- One of three gears that run between the sun and the fixed ring of a robot's joint motor.
- Sun: 12 teeth, module 0.4, 20°, shift +0.5, root radius 2.1. Ring: 84 internal teeth, root radius 17.1. The teeth of both are thinned by 0.016 mm.
- Centre distance: 9.6 mm from the main axis.
- Bearing: drawn-cup needle bearing, 8 mm outside and 7.8 mm long, pressed in; the gear must support the thin cup.
- Axial room: 8.7 mm between two carrier faces, less a 0.3 mm washer at each end.
- Peak load: 290 N at a mesh and 520 N on the bearing, in both directions.
- Speed: up to 750 rpm on its pin. Greased.
- Little lost motion, about 0.03 mm a mesh.
- Slid in lengthwise between teeth that it cannot be seen to meet.
- 4,500 a year.

The tooth count follows from its neighbours: (84 − 12) / 2 = 36. The sun's shift of +0.5 is answered with −0.5, which keeps the centre distance at 9.6 mm. Tips at radius 7.4 clear the roots of sun and ring by 0.1 mm.

With 290 N on an 8 mm face, the small sun presses on the flanks with about 1,500 MPa. That calls for a hard skin on a tough core: 16MnCr5, turned, hobbed and case-hardened. Bore and end faces are then ground, because hardening moves them and the needle cup takes its shape from the bore.

The width of 8 mm leaves 0.1 mm of end play between the washers. The bore is 7.99 mm for the press fit, with 2.5 mm of steel between it and the tooth roots. Each tooth is thinned by 0.016 mm for backlash, which with the same on sun and ring makes 0.032 mm a mesh. Chamfers of 0.4 mm on both tooth ends let the gear find its way into mesh.

The model, in CadQuery:

```python
"""Planet."""

from math import acos, cos, degrees, pi, radians, sin, tan
import cadquery as cq

PLAY = 0.02
FIT = 0.005  # radial: the needle cup's press in the bore
NEEDLES = (4, 8, 7.8)
PLANET_BORE_R = NEEDLES[1] / 2 - FIT  # N6, for the HK0408's drawn cup, which is the needles' raceway
MODULE, PRESSURE_ANGLE, SHIFT, THINNING = 0.4, 20, 0.5, 0.016
PLANET_TEETH = 36
PLANET_TIP_R, PLANET_ROOT_R = (MODULE * (PLANET_TEETH / 2 - SHIFT + k) for k in (1, -1.25))
PLANET_WIDTH, GEAR_EDGE, TOOTH_LEAD = 8, 0.15, 0.4


def polar(r, angle):
    return cq.Vector(r * cos(radians(angle)), r * sin(radians(angle)), 0)


def tooth_half_angle(r, teeth, shift, thinning):
    """Half the angle, in degrees, that an involute tooth fills at radius r."""
    pressure = radians(PRESSURE_ANGLE)
    pitch_r = MODULE * teeth / 2
    roll = acos(min(1, pitch_r * cos(pressure) / r))
    thickness = MODULE * (pi / 2 + 2 * shift * tan(pressure)) - thinning
    return degrees(thickness / 2 / pitch_r + tan(pressure) - pressure - tan(roll) + roll)


def gear_outline(teeth, shift, root_r, tip_r, thinning):
    """Involute teeth, the first on +x."""
    start_r = MODULE * teeth / 2 * cos(radians(PRESSURE_ANGLE))
    flank = [(r, tooth_half_angle(r, teeth, shift, thinning)) for r in (start_r, (2 * start_r + tip_r) / 3, tip_r)]
    pitch = 360 / teeth
    foot = 0.39 * pitch
    tooth = []
    for side in (-1, 1):
        tooth.append(cq.Edge.makeThreePointArc(*[polar(r, side * half) for r, half in flank]))
        tooth.append(cq.Edge.makeTangentArc(polar(start_r, side * flank[0][1]), polar(-1, side * flank[0][1]), polar(root_r, side * foot)))
    tooth.append(cq.Edge.makeThreePointArc(*[polar(tip_r, side * flank[2][1]) for side in (-1, 0, 1)]))
    tooth.append(cq.Edge.makeThreePointArc(*[polar(root_r, a) for a in (foot, pitch / 2, pitch - foot)]))
    return cq.Wire.assembleEdges(
        [edge.rotate(cq.Vector(0, 0, 0), cq.Vector(0, 0, 1), k * pitch) for k in range(teeth) for edge in tooth]
    )


blank = (
    cq.Workplane("XY")
    .circle(PLANET_TIP_R + PLAY)
    .extrude(PLANET_WIDTH)
    .edges("%CIRCLE")
    .chamfer(TOOTH_LEAD)
    .faces(">Z")
    .workplane()
    .hole(2 * PLANET_BORE_R)
    .edges("%CIRCLE")
    .edges(cq.selectors.RadiusNthSelector(0))
    .chamfer(GEAR_EDGE)
)

planet = (
    cq.Workplane("XY")
    .add(gear_outline(PLANET_TEETH, -SHIFT, PLANET_ROOT_R, PLANET_TIP_R, THINNING))
    .toPending()
    .extrude(PLANET_WIDTH)
    .intersect(blank)
)

result = planet
```
